Job: the soft wiping part of a vacuum cleaner's brush roller. It turns at 1,300 rpm, beats dirt off floors and rugs, and should bring it toward the middle, where the suction throat is.

Positions are along the roller's axis from the machine's centre line, radii from the axis. The stiff ABS core is a rod of radius 8.4 between two flanges of radius 11, whose inner faces are at −85.5 and 81.5. Two bristle ribs, 5 mm wide and opposite each other, run along it and bow by 6.4 mm. They stop short of the flanges and are interrupted for 5.5 mm at ±28.5, where the rod has grooves 3 mm wide and 0.4 deep. The floor is at radius 17. Two guard wires cross under the roller at ±28.5; they are 1 mm thick and come as near as radius 12.6. Hair and grit must not peel the soft part off. We need 50,000 a year.

Soft blades glued on would peel, so I mould them in TPE straight over the core, both in one piece. Each blade stands on a strap that covers 72° of the rod between the bristle ribs, and stays about 1.7 mm clear of them where they bow nearest. Four hoops, 3 mm wide, tie the two straps together round the rod: one at each flange and one in each groove. The grip then does not depend on the bond alone.

The blades are 1.5 mm thick and reach radius 17, so they just touch the floor. They bow like the ribs, with both ends 6.4 mm ahead of the middle, and so push dirt toward the throat.

At ±28.5 each blade has a notch 3.2 mm wide, down to radius 12. That clears the guard wires by 0.6 mm below and 1.1 mm on each side. The inner hoops lie at the same places, and at radius 9.8 they stay well under the wires.

The model, in CadQuery:

```python
"""Roller blade."""

import math
import cadquery as cq

ROLLER_R = 17
ROLLER_X = (-87.5, 83.5)
CORE_R = 8.4
BOW = 3.2
WIRE_X = 28.5
WIRE_Z = 3.9


def polar(r, angle):
    return (r * math.cos(math.radians(angle)), r * math.sin(math.radians(angle)))


def across(x0):
    """A workplane square to the roller's axis."""
    return cq.Workplane("YZ", origin=(x0, 0, 0))


BLADE_T, HOOP_R, HOOP_W, FLANGE_R, FLANGE_T = 1.5, 9.8, 3, 11, 2
STRAP, STRAP_ANGLE = (20, 8.8), 36  # over both straps' flats and across one; their edges stand square on the core
BLADE_X = (ROLLER_X[0] + FLANGE_T, ROLLER_X[1] - FLANGE_T)
HOOP_X = (BLADE_X[0] + HOOP_W / 2, -WIRE_X, WIRE_X, BLADE_X[1] - HOOP_W / 2)


def bow(x):
    """The line of a blade or a row of tufts: both its ends lead its middle."""
    half, middle = (BLADE_X[1] - BLADE_X[0]) / 2, sum(BLADE_X) / 2
    r = BOW + half ** 2 / (4 * BOW)
    return r - BOW - math.sqrt(r ** 2 - (x - middle) ** 2)


def roller_body():
    """A rod with a flange at each end, and a shallow groove for each of the two inner hoops."""
    (x0, x1), (left, right), w = ROLLER_X, BLADE_X, HOOP_W / 2
    grooves = [(x + dx, CORE_R - depth) for x in HOOP_X[1:3] for depth, dx in ((0, -w), (0.4, 0.4 - w), (0.4, w - 0.4), (0, w))]
    return (
        cq.Workplane("XY")
        .polyline([
            (x0, 0), (x0, FLANGE_R), (left - 0.2, FLANGE_R), (left + 0.4, CORE_R),
            *grooves,
            (right - 0.4, CORE_R), (right + 0.2, FLANGE_R), (x1, FLANGE_R), (x1, 0),
        ])
        .close()
        .revolve(360, (0, 0, 0), (1, 0, 0))
    )


def make_roller_blade():
    """Both blades in one, moulded over the core: each stands on a strap, and four hoops tie the straps round it."""
    (x0, x1), t = BLADE_X, BLADE_T / 2
    middle = (x0 + x1) / 2
    blade = (
        cq.Workplane("XZ")
        .workplane(offset=CORE_R + 0.5)
        .moveTo(x0, bow(x0) - t)
        .threePointArc((middle, bow(middle) - t), (x1, bow(x1) - t))
        .lineTo(x1, bow(x1) + t)
        .threePointArc((middle, bow(middle) + t), (x0, bow(x0) + t))
        .close()
        .extrude(ROLLER_R + 1 - (CORE_R + 0.5))
        .intersect(across(ROLLER_X[0]).circle(ROLLER_R).extrude(ROLLER_X[1] - ROLLER_X[0]))
    )
    for x in (WIRE_X, -WIRE_X):
        blade = blade.cut(across(x - 1.6).circle(ROLLER_R + 1).circle(ROLLER_R - WIRE_Z - 1.1).extrude(3.2))

    # the strap's inner edge lies inside the core
    flat, edge, inner = (STRAP[0] / 2, STRAP[1] / 2), polar(HOOP_R + 0.2, STRAP_ANGLE), polar(CORE_R / 2, STRAP_ANGLE)
    strap = (
        across(x0)
        .polyline([
            (-inner[0], -inner[1]), (-edge[0], -edge[1]), (-flat[0], -flat[1]),
            (-flat[0], flat[1]), (-edge[0], edge[1]), (-inner[0], inner[1]),
        ])
        .close()
        .extrude(x1 - x0)
    )
    side = blade.union(strap)

    body = side
    for x in HOOP_X:
        body = body.union(across(x - HOOP_W / 2).circle(HOOP_R).extrude(HOOP_W))
    body = body.union(side.rotate((0, 0, 0), (1, 0, 0), 180))
    return body.cut(roller_body())


result = make_roller_blade()
```
